Side cover of a mobile robot's base, removable by hand. Datum: x forward from the wheel axle, y outward from the middle, z from the floor.

- Height z = 50 to 380. The end covers begin at an arc through (201, 50), (231, 205) and (189, 380) in x and z, and at its mirror image behind. Only the front bumper, below z = 180, begins 23 mm ahead of the arc: a strip 21 mm wide fills the space from z = 57 to 178. It is bonded to a lap behind this cover's front edge, and comes off with the cover.
- A hatch takes the upper rear corner: its edge runs from (−86, 380) to (−113, 338), then level to the rear, with the corner between them rounded to a radius of 30 mm.
- Four magnet cups, 20 mm across, are bonded to the inside at y = 240: (−165, 300), (112, 312), (−175, 135), (165, 158).
- A round lamp of 193.6 mm enters from outside at (0, 202). Its 206 mm flange bears at y = 247.
- A scanner at x = 275, y = 0, z = 204 looks 120° to each side of forward; keep 15 mm free above and below its beam.
- The tyre reaches y = 230.
- 100 a year.

A large, thin, gently shaped cover at 100 a year suits thermoforming: 3 mm ABS over a tool, then trimmed by router.

Most of the skin is flat, with its inside at y = 240. That suits the magnet cups and clears the tyre by 10 mm. The lamp's flange sits 4 mm further out than the flat, so the skin swells there in a shallow cone from radius 140 to 103. The hole is 194 mm.

The scanner's rearmost ray crosses y = 240 at x = 275 − 240 / tan 60° = 136. The slot therefore opens at x = 120 and runs out through the front edge, from z = 186 to 222.5. It lies in a recess 10 mm deep with sloping walls, which release from the tool.

The slot splits the front edge into two tongues. Each has a magnet cup near it, so neither flaps. Gaps of 1.5 mm along both arcs and the hatch let the skin come off without rubbing.

The part in FreeCAD (millimetres):

```python
"""Right skin. It is drawn at negative y: the brief's y, outward, is -y here."""

import FreeCAD as App
import Part
from FreeCAD import Vector
from math import sin, sqrt, tan

SKIN_Y = 243
SKIN_LOW = 50
SKIN_TOP = 380
SKIN_WALL = 3
SKIN_GAP = 1.5
SEAM = ((201, SKIN_LOW), (231, 205), (189, SKIN_TOP))  # x, z of the arc between side and end skins
SLOT_LOW, SLOT_TOP, SLOT_START, SLOT_OPEN, SLOT_DEPTH = 180, 226, 104, 120, 10
DISC_Z = 202
RING_R = 103
RING_HOLE_R = 97
SWELL_R = 140
SWELL = 4
HATCH = ((-86, SKIN_TOP), (-113, 338, 30), (-240, 338))
OUTWARD = Vector(0, -1, 0)


def corners(points, y):
    """Each corner of a closed outline, with its size and the directions to its two neighbours."""
    for before, (x, z, *size), after in zip([points[-1], *points], points, [*points[1:], points[0]]):
        corner = Vector(x, -y, z)
        back = (Vector(before[0], -y, before[1]) - corner).normalize()
        on = (Vector(after[0], -y, after[1]) - corner).normalize()
        yield corner, sum(size), back, on


def outline(points, y):
    """A wire through corners (x, z) or (x, z, radius), at y outward."""
    runs = []
    for corner, r, back, on in corners(points, y):
        if r:
            half = back.getAngle(on) / 2
            middle = (back + on).normalize()
            runs.append([corner + back * (r / tan(half)), corner + middle * (r / sin(half) - r), corner + on * (r / tan(half))])
        else:
            runs.append([corner])
    edges = []
    for run, following in zip(runs, [*runs[1:], runs[0]]):
        if len(run) == 3:
            edges.append(Part.Arc(*run).toShape())
        if (run[-1] - following[0]).Length > 1e-4:
            edges.append(Part.makeLine(run[-1], following[0]))
    return Part.Wire(edges)


def prism(points, y0, y1):
    """Extrudes an outline from y0 to y1 outward."""
    return Part.Face(outline(points, y0)).extrude(OUTWARD * (y1 - y0))


def oblong(x0, x1, z0, z1, r=0):
    return [(x0, z0, r), (x1, z0, r), (x1, z1, r), (x0, z1, r)]


def seam_x(z):
    arc = Part.Circle(*(Vector(x, 0, height) for x, height in SEAM))
    return arc.Center.x + sqrt(arc.Radius ** 2 - (z - arc.Center.z) ** 2)


def between_seams(gap, y0, y1):
    """The field between the front and the rear seam."""
    low, top = SKIN_LOW - 20, SKIN_TOP + 20
    right = [Vector(seam_x(z) + gap, -y0, z) for z in (low, DISC_Z, top)]
    left = [Vector(-p.x, p.y, p.z) for p in reversed(right)]
    field = Part.Wire([
        Part.Arc(*right).toShape(),
        Part.makeLine(right[2], left[0]),
        Part.Arc(*left).toShape(),
        Part.makeLine(left[2], right[0]),
    ])
    return Part.Face(field).extrude(OUTWARD * (y1 - y0))


def side_room():
    """What lies behind the right side skin, with the swelling round the light disc and the recess of the scanner slot."""
    face, margin = SKIN_Y - SKIN_WALL, 30
    slot = lambda lean: oblong(SLOT_START + 1.5 * lean, 600, SLOT_LOW - SKIN_WALL + lean, SLOT_TOP + SKIN_WALL - lean / 2, 3 + SKIN_WALL)
    slab = prism(oblong(-SEAM[1][0] - margin, SEAM[1][0] + margin, SKIN_LOW - margin, SKIN_TOP + margin), face - margin, face)
    swelling = Part.makeCone(SWELL_R, RING_R, SWELL, Vector(0, -face, DISC_Z), OUTWARD)
    recess = Part.makeLoft([outline(slot(lean), y) for y, lean in ((face - SLOT_DEPTH, 5), (face + SWELL + 1, 0))], True, True)
    room = slab.fuse(swelling).removeSplitter().cut(recess)
    return room.Solids[0]


def hatch_outline(gap):
    (x0, z0), (x1, z1, r), (x2, _) = HATCH
    return [(x0 + gap + (x0 - x1) / 4, z0 + (z0 - z1) / 4), (x1 + gap, z1 - gap, r), (x2, z1 - gap), (x2, z0 + (z0 - z1) / 4)]


def side_outline():
    block = Part.makeBox(600, 80, SKIN_TOP - SKIN_LOW, Vector(-300, -300, SKIN_LOW))
    return between_seams(-SKIN_GAP, 200, 320).common(block)


def side_trim():
    """What the router leaves of a side skin, seen from the side."""
    hatch = prism(hatch_outline(SKIN_GAP), 0, 310)
    slot = prism(oblong(SLOT_OPEN, 300, SLOT_LOW + 6, SLOT_TOP - 3.5, 3.5), 0, 310)
    hole = Part.makeCylinder(RING_HOLE_R, 310, Vector(0, 0, DISC_Z), OUTWARD)
    return side_outline().cut(hatch).cut(slot).cut(hole)


room = side_room()
part = room.makeOffsetShape(SKIN_WALL, 1e-4, inter=True, join=0)
part = part.cut(room).common(side_trim())

result = part
Part.show(result)
```
